This is the link between shoulder and elbow of an 8 kg robot. Measure from the shoulder axis: y along it, z up to the parallel elbow axis at 650 mm, −x forward.

At both axes a reducer output, 136 mm across, ends at y 90 and faces +y. It has eight M12 threads on 100 mm and, midway between two of them, an 8 mm dowel, 50 mm towards +x, standing out 14 mm. The bolts are class 12.9, and their heads bear on a steel ring, 119 by 62 mm and 5 mm thick. The fixed cases end at y 79. Peak torque is 1,960 N m at the shoulder and 1,140 at the elbow.

Two 50 mm buffers at y 60 strike flat flanks with 52 kN: x −66 at height 102, and x 6 at height 130. Two 28 mm stop sleeves circle the elbow at radius 125, y 76 to 100, and must be stopped below it.

A 22 mm cable bundle enters on the shoulder axis from +y and leaves on the elbow axis. Grease comes through both outputs. To zero the joints, a 6 mm gauge pin enters the arm from −y at two places: x −54 at height 130, and x −12 at height 510. Keep it light; we build 300 a year.

A hollow beam is light and hides the cables, so I cast it in sand from aluminium A356 with a 10 mm wall, which thins to 8.3 mm where the back slopes most. Between heights 175 and 465 the raised panels are cored out behind, to keep that wall even; their ends stay solid, and the wall there is about 18 mm. Two inside corners have a 15 mm radius, which lets metal flow from the hubs to the narrow waist. Faces that lay straight along y would tear the sand as the pattern is drawn, so they lean by 1.5°: the beam's sides, the lower lug's flanks, top and underside, the upper lug's sides and lower end, and the ends of the panels. All widen toward the beam's back edge, where the mould parts. The beam gains up to 3.6 mm on each side by that, and its core widens with it, so the wall stays as thick. The lower lug's flanks have their exact x at y 60, where the buffers strike; they are 1.3 mm askew across a 50 mm buffer, which the polyurethane takes up.

Each hub has a 136 mm seat, 8 mm deep, and its face stays 3 mm clear of the fixed case. The seat centres. The dowel only clocks, in a slot that points at the axis and is 1.5 mm longer than the pin, so its distance from the seat may scatter.

Friction carries the torque: 8 × 50 kN × 0.15 × 50 mm = 3,000 N m, against 1,960. A bare bolt head would press its 50 kN on 111 mm² of aluminium, which is 450 MPa and would crush it. The steel ring under all eight heads brings that down to about 58 MPa on average, but 5 mm of steel spreads each load only to some 24 mm across, which leaves about 160 MPa round each bolt. As cast, A356 yields at about half of that, so the casting must be hardened to T6, which yields at about 200 MPa.

A 56 mm chamber in each hub, inside an O-ring seat, collects the grease, and a port in the rim lets it out. Behind the hubs, covered pockets and a window give access to bolts and cables.

The part in build123d (millimetres):

```python
"""Lower arm."""

import math
from collections import namedtuple
from functools import cache
from build123d import *

ARM_LENGTH = 650
X, Y, Z = Vector(1, 0, 0), Vector(0, 1, 0), Vector(0, 0, 1)
DRAFT, STOCK = 1.5, 3  # of sand castings
TIGHT = 0.02
PITCH = {3: 0.5, 4: 0.7, 5: 0.8, 6: 1, 8: 1.25, 10: 1.5, 12: 1.75}
CLEARANCE = {3: 3.4, 4: 4.5, 5: 5.5, 6: 6.6, 8: 9, 10: 11, 12: 13.5}
HEAD = {3: (5.5, 2.5), 4: (7, 3), 5: (8.5, 4), 6: (10, 5), 8: (13, 6), 10: (16, 8), 12: (18, 10)}  # ISO 4762: head, key
SLOT_ROOM = 1.5  # how much longer than its dowel a slot is
CORD, THIN_CORD = 2.5, 1.5  # of the O-rings
RING_GROOVES = {CORD: (2, 3.4), THIN_CORD: (1.25, 2.1)}  # depth, width
Recess = namedtuple("Recess", "name face w h r depth rim fit lead", defaults=(0, False, 0))
Holes = namedtuple("Holes", "name face spots d depth kind sink pitch point", defaults=("drill", None, 0, 140))
Funnel = namedtuple("Funnel", "name face d depth size")


def facing(at, out, across=None):
    """The plane at a point that looks toward out; its x runs along the piece's x, or along y if it looks along x."""
    return Plane(origin=at, z_dir=out, x_dir=across or (Y if abs(out.X) > 0.9 else X))


def twisted(face, angle):
    """The plane, turned about its own normal."""
    return Plane(face.location * Rot(0, 0, angle))


def radial(face, z, radius, angle=0):
    """The plane that looks outward from a cylinder about a plane's normal; its x runs down the axis."""
    return Plane(face.location * Rot(0, 0, angle) * Pos(radius, 0, z) * Rot(0, 90, 0))


def ring(diameter, count, first=0):
    """Even spots on a bolt circle."""
    return [polar(diameter / 2, first + 360 * k / count) for k in range(count)]


def polar(radius, angle):
    return (radius * math.cos(math.radians(angle)), radius * math.sin(math.radians(angle)))


def corners(w, h):
    return [(u * w / 2, v * h / 2) for u, v in ((1, 1), (-1, 1), (-1, -1), (1, -1))]


def rounded(w, h, r, x=0):
    return [(x + u, v, r) for u, v in corners(w, h)]


def seat(name, face, d, depth, core=0, fit=False, lead=0):
    """A round recess; core is the diameter that is open before it is cut."""
    return Recess(name, face, d, d, d / 2, depth, (d - core) / 2 if core else 0, fit, lead)


def faced(name, face, d, core=0, over=STOCK + 1):
    """A round face, cut down to the given plane."""
    return seat(name, face.offset(over), d, over, core)


def pad(name, face, w, h, r=12, rim=0, over=STOCK + 1):
    """An oblong face, cut down to the given plane."""
    return Recess(name, face.offset(over), w, h, r, over, rim)


def tapped(name, face, spots, size, depth, pitch=0):
    return Holes(name, face, spots, size, depth, "tap", pitch=pitch or PITCH[size])


def clear(name, face, spots, size, depth, sunk=0):
    """Clearance holes for screws, with a counterbore if sunk."""
    return Holes(name, face, spots, CLEARANCE[size], depth, sink=(math.ceil(HEAD[size][0] + 0.5), sunk) if sunk else None)


def reamed(name, face, spots, d, depth):
    return Holes(name, face, spots, d, depth, "ream")


def pin_slot(face, d, depth):
    """It holds a dowel on its two flanks, and leaves it free along the plane's x."""
    return Recess("dowel's slot", face, d + SLOT_ROOM, d + TIGHT, (d + TIGHT) / 2, depth)


def plug_hole(face, depth, sunk=0):
    """A grease port for a DIN 906 M8x1 plug, which may lie sunk, and the passage behind it."""
    return [Holes("grease passage", face.offset(sunk), [(0, 0)], 7, depth + sunk), tapped("grease port", face.offset(sunk), [(0, 0)], 8, 12 + sunk, 1)]


def half_section(points):
    """The face to revolve about Z, from (diameter, z) corners."""
    points = [p for k, p in enumerate(points) if math.dist(p, points[k - 1]) > 1e-6]
    return Face(Wire.make_polygon([(d / 2, 0, z) for d, z in points]))


def oblong(face, w, h, r):
    """A rectangle with round corners on a plane; a circle or a slot where the corners take all."""
    with BuildSketch() as shape:
        if w == h == 2 * r:
            Circle(r)
        elif h == 2 * r:
            SlotOverall(w, h)
        elif r:
            RectangleRounded(w, h, r)
        else:
            Rectangle(w, h)
    return face * shape.face()


def drilled_depth(holes):
    """How deep the drill's full diameter goes."""
    return holes.depth + {"drill": 0, "tap": 2.5 * holes.pitch, "ream": 1.5}[holes.kind]


def drill_size(holes):
    return round({"drill": holes.d, "tap": holes.d - holes.pitch, "ream": holes.d - 0.2}[holes.kind] * 20) / 20


def machine(cuts):
    """Cuts recesses and holes out of the part being built."""
    for cut in cuts:
        if isinstance(cut, Holes):
            drill, deep = drill_size(cut), drilled_depth(cut)
            mouth = [(cut.sink[0], 0), (cut.sink[0], -cut.sink[1]), (cut.d, -cut.sink[1])] if cut.sink else [(cut.d, 0)]
            point = (0, -deep - drill / 2 / math.tan(math.radians(cut.point / 2)))
            tool = Solid.revolve(half_section([(0, 0), *mouth, (cut.d, -cut.depth), (drill, -cut.depth), (drill, -deep), point]), 360, Axis.Z)
            add([cut.face * Pos(*spot) * tool for spot in cut.spots], mode=Mode.SUBTRACT)
        elif isinstance(cut, Funnel):
            add(spun(cut.face, [(cut.d + 2 * cut.size + 1, -cut.depth - 0.5), (cut.d - 2, cut.size + 1 - cut.depth)]), mode=Mode.SUBTRACT)
        elif cut.lead:
            bore = [(0, 0), (cut.w + 2 * cut.lead, 0), (cut.w, -cut.lead), (cut.w, -cut.depth), (0, -cut.depth)]
            add(cut.face * Solid.revolve(half_section(bore), 360, Axis.Z), mode=Mode.SUBTRACT)
        else:
            add(Solid.extrude(oblong(cut.face, cut.w, cut.h, cut.r), cut.face.z_dir * -cut.depth), mode=Mode.SUBTRACT)


def cuts_of(table):
    return [cut for cuts in table.values() for cut in cuts]


def polygon(face, points):
    """A flat outline on a plane from corners (u, v) or (u, v, radius)."""
    shape = Face(Wire.make_polygon([p[:2] for p in points]))
    for u, v, *radius in points:
        if radius:
            shape = shape.fillet_2d(radius[0], [shape.vertices().sort_by_distance((u, v, 0))[0]])
    return face * shape


def prism(face, points, height, taper=0):
    """An outline drawn out from its plane, narrowing by the taper angle."""
    flat = polygon(face, points)
    flat = flat if flat.normal_at().dot(face.z_dir) > 0 else -flat
    return Solid.extrude_taper(flat, face.z_dir * height, taper) if taper else Solid.extrude(flat, face.z_dir * height)


def spun(face, points):
    """A body of revolution about a plane's normal, from (diameter, z) corners between two points on the axis."""
    return face * Solid.revolve(half_section([(0, points[0][1]), *points, (0, points[-1][1])]), 360, Axis.Z)


def plan(x, y, z):
    """The level plane through a point."""
    return facing((x, y, z), Z)


def side(y):
    """The side view at y: u is x, v is z, and it looks toward -y."""
    return facing((0, y, 0), -Y)


def mirrored(points):
    """An outline that is symmetric about u = 0, from its right half."""
    return points + [(-u, *rest) for u, *rest in points[::-1] if u]


RV_SPIGOT = 160
RV_OUTPUT = 136
RV_OUT_PCD = 100
RV_SEAT = 20
RV_LENGTH = 70
RV_OUT_BOLTS = ring(RV_OUT_PCD, 8, 22.5)
J2_BUFFER_Y, LUG_FLANKS = 60, (-66, 6)
GAUGE = 6
J2_GAUGE = Vector(-54, 0, 130)
J3_GAUGE = Vector(-12, 0, -140)
ARM_HUBS, ARM_WALL, ARM_EDGE = (106, 88), 10, 11
ARM_CORE_EDGES = (15, 5)  # on the panels' side and at the back; the two full corners lead the melt from the hubs to the waist
ARM_WIDTH = [(106, 110, 400), (77, 270, 400), (62, 450, 500), (88, 610, 200)]  # half width, height, blend
ARM_INNER = [(106, -130), (106, 50, 150), (164, 235, 200), (168, 350, 150), (122, 560, 300), (122, 760)]  # y, height, blend
ARM_OUTER = [(186, 760), (186, 590, 300), (212, 480, 150), (256, 410, 16), (256, 250, 300), (216, 90, 16), (176, 30, 60), (176, -130)]
ARM_PANEL = [(110, 72, 125), (170, 57, 144), (230, 44, 160), (290, 37, 166), (350, 36, 165), (410, 37, 155), (470, 42, 142), (520, 51, 131), (580, 60, 122)]  # height, half width, y
PANELS_CORED = (175, 465)  # between these heights the panels are hollow, and the wall keeps its thickness
ARM_FACE = RV_SEAT + RV_LENGTH
HUB_POCKET = 122
HUB_FLOOR = ARM_FACE + 18
HUB_COVER = 146
HUB_COVER_PCD = 135
HUB_BACKS = [facing((0, 174, 0), Y), facing((0, 184, ARM_LENGTH), Y)]
ARM_WINDOW, ARM_COVER, ARM_COVER_SCREWS = facing((0, 254, 335), Y, Z), (124, 84, 12), corners(108, 68)
HUB_GAP = 3
HUB_PIN, HUB_PIN_SPOT, HUB_PIN_LENGTH, HUB_PIN_SUNK = 8, [(RV_OUT_PCD / 2, 0)], 24, 10
HUB_CHAMBER, HUB_CHAMBER_DEPTH, HUB_RING = 56, 12, 70
HUB_SEATS = [facing((0, ARM_FACE, z), -Y) for z in (0, ARM_LENGTH)]
HUB_PLUGS = [radial(face, -8, r - 3, 45) for face, r in zip(HUB_SEATS, ARM_HUBS)]
ARM_EARTH = facing((10, 186.5, ARM_WINDOW.origin.Z), Y)  # on a pad behind the window, between two harness clamps
ARM_LUG_FACES, HUB_FACE = (37, 80), ARM_FACE - 11 + HUB_GAP  # y
LUG_TOP, LUG_SLOPE = 140, 12  # of the lower lug, from its front flank
ARM_CUTS = {
    "outputs": [cut for face in (facing((0, HUB_FACE, z), -Y) for z in (0, ARM_LENGTH))
                for cut in (faced("hub face", face, RV_SPIGOT + 6, RV_OUTPUT - 16), seat("reducer output seat", face, RV_OUTPUT, ARM_FACE - HUB_FACE, 50, True, 1))],
    "O-rings": [seat("O-ring seat", face, HUB_RING, RING_GROOVES[CORD][0], 50) for face in HUB_SEATS],
    "grease": [cut for face, r in zip(HUB_PLUGS, ARM_HUBS) for cut in plug_hole(face, r - HUB_CHAMBER / 2, 2)],
    "harness": [pad("clamp seat", twisted(ARM_EARTH, 90), 80, 24, 9), tapped("clamp screws and earth stud", ARM_EARTH, [(0, v) for v in (-28, 0, 28)], 5, 10.5)],
    "gauges": [reamed("gauge hole", facing(at + Y * y, -Y), [(0, 0)], GAUGE, 12) for at, y in zip((J2_GAUGE, J3_GAUGE + Z * ARM_LENGTH), ARM_LUG_FACES)],
    "bolt faces": [faced("face under the bolts", facing((0, HUB_FLOOR, z), Y), HUB_POCKET - 2) for z in (0, ARM_LENGTH)],
    "bolts": [clear("reducer bolts", face, RV_OUT_BOLTS, 12, 20) for face in HUB_SEATS],
    "cover seats": [*[seat("hub cover seat", face.offset(STOCK + 1), HUB_COVER + 2, STOCK + 1, HUB_POCKET - 10) for face in HUB_BACKS], pad("cover seat", ARM_WINDOW, ARM_COVER[0] + 2, ARM_COVER[1] + 2, ARM_COVER[2] + 1)],
    "cover screws": [*[tapped("hub cover screws", face, ring(HUB_COVER_PCD, 4, 45), 5, 10) for face in HUB_BACKS], tapped("cover screws", ARM_WINDOW, ARM_COVER_SCREWS, 5, 10)],
    "pins": [pin_slot(face.shift_origin(face.origin + HUB_PIN_SPOT[0]), HUB_PIN, HUB_PIN_LENGTH - HUB_PIN_SUNK + 1) for face in HUB_SEATS],
}


def drafted(depth):
    """How far a cast face leans out over so much depth along y."""
    return depth * math.tan(math.radians(DRAFT))


def arm_body(wall, inner_edge, outer_edge):
    """The bowed beam, smaller all round by wall, with round edges on the inner and the outer side of its bow; the draft widens it toward the back."""
    outlines = []
    for y in (0, 300):
        less = wall - drafted(y - ARM_INNER[0][0])
        low, high = (r - less for r in ARM_HUBS)
        right = [(half - less, *rest) for half, *rest in ARM_WIDTH]
        left = [(-half, *rest) for half, *rest in right[::-1]]
        front = polygon(side(y), [*right, (high, ARM_LENGTH + high, high - 0.5), (-high, ARM_LENGTH + high, high - 0.5), *left, (-low, -low, low - 0.5), (low, -low, low - 0.5)])
        outlines.append(front.outer_wire())
    bow = [(y + wall, *rest) for y, *rest in ARM_INNER] + [(y - wall, *rest) for y, *rest in ARM_OUTER]
    with BuildPart() as beam:
        add(Solid.make_loft(outlines, ruled=True))
        add(prism(facing((-150, 0, 0), X), bow, 300), mode=Mode.INTERSECT)
        sides = [f for f in beam.faces() if abs(f.normal_at().Y) < 0.1]
        rims = Wire.combine([e for e in beam.edges() if sum(any(e.is_same(other) for other in f.edges()) for f in sides) == 1]).sort_by(Axis.Y)
        for rim, radius in zip(rims, (inner_edge, outer_edge)):
            fillet([e for e in beam.edges() if rim.distance_to(e @ 0.5) < 0.01], radius)
    return beam.part


def arm_panels(wall):
    """The two raised panels, parted by a slanted groove, smaller by wall on their faces and bevels. Their sections fan out from the middle, to give the ends draft."""
    inset = wall * math.tan(math.radians(22.5))
    panel = Solid.make_loft([Wire.make_polygon([(u, v + wall, z + drafted(v - y) * (z - 345) / 235) for u, v in mirrored([(half + 4 - inset, y + 5), (half - 10 - inset, y - 9)])]) for z, half, y in ARM_PANEL])
    groove = [(y + wall, v) for v, y in mirrored([(34 + inset + drafted(50), 100), (34 + inset, 150), (4 + inset, 180)])]
    return panel - prism(facing((-120, 0, 186), Vector(1, 0, 1), Y), groove, 340)


@cache
def arm_skin():
    with BuildPart() as arm:
        add(arm_body(0, ARM_EDGE, ARM_EDGE))
        add(arm_panels(0))
        for z, r in zip((0, ARM_LENGTH), ARM_HUBS):
            add(spun(facing((0, 0, z), Y), [(2 * r - 14, ARM_FACE - 10), (2 * r - 6, ARM_FACE - 6), (2 * r - 4, 136)]))
        lower, upper = ARM_LUG_FACES
        front, back = LUG_FLANKS
        lean = lambda y: drafted(y - J2_BUFFER_Y)  # the flanks are in their exact place where the buffers strike
        lug = prism(plan(0, 0, 60), [(front - lean(140), 140), (front - lean(lower), lower, 5), (back + lean(lower), lower, 5), (back + lean(98), 98), (back + 34, 140)], 140)
        lug &= prism(facing((front, 0, LUG_TOP), X.rotate(Axis.Y, -LUG_SLOPE), Y).offset(-60), [(30, -140), (150, -140), (150, 22), (122, drafted(122 - lower)), (30, drafted(30 - lower))], 200)  # its top slopes, and is bevelled into the arm
        add(lug - spun(facing((0, 0, 0), Y), [(200, 30), (200 - 2 * drafted(ARM_FACE - 32), ARM_FACE - 2)]))  # lugs for the stops and the gauge
        lug = prism(plan(0, 0, 480), mirrored([(20, upper), (32, 105), (32 + drafted(41), 146)]), 96)
        add(lug & prism(facing((-50, 0, 0), X), [(70, 486), (150, 486 - drafted(80)), (150, 600), (70, 600)], 100))  # its lower end has draft too
    return arm.part


@cache
def arm_room():
    with BuildPart() as room:
        add(arm_body(ARM_WALL, *ARM_CORE_EDGES))
        add(arm_panels(ARM_WALL) & prism(Plane.XY.offset(PANELS_CORED[0]), corners(200, 400), PANELS_CORED[1] - PANELS_CORED[0]))
        for z, back in zip((0, ARM_LENGTH), HUB_BACKS):
            hub = facing((0, 0, z), Y)
            add(spun(hub, [(HUB_COVER + 22, back.origin.Y - 14), (HUB_COVER + 26, 240)]), mode=Mode.SUBTRACT)
            add(spun(hub, [(RV_OUTPUT - 8, ARM_FACE - 11), (RV_OUTPUT - 8, ARM_FACE - STOCK), (HUB_CHAMBER, ARM_FACE - STOCK), (HUB_CHAMBER, ARM_FACE + HUB_CHAMBER_DEPTH)]))
            add(spun(hub, [(HUB_POCKET, HUB_FLOOR + STOCK), (HUB_POCKET, back.origin.Y + STOCK), (HUB_COVER + 2, back.origin.Y + STOCK), (HUB_COVER + 8, 230)]))
        add(prism(ARM_WINDOW.offset(-16), rounded(*ARM_COVER), 20), mode=Mode.SUBTRACT)
        add(prism(ARM_EARTH.offset(-26), rounded(18, 74, 6), 26 + STOCK), mode=Mode.SUBTRACT)
        add(Solid.extrude(oblong(ARM_WINDOW.offset(-20), 92, 52, 16), Y * 24))
    return room.part


with BuildPart() as arm:
    add(arm_skin())
    add(arm_room(), mode=Mode.SUBTRACT)
    machine(cuts_of(ARM_CUTS))

result = arm.part
```
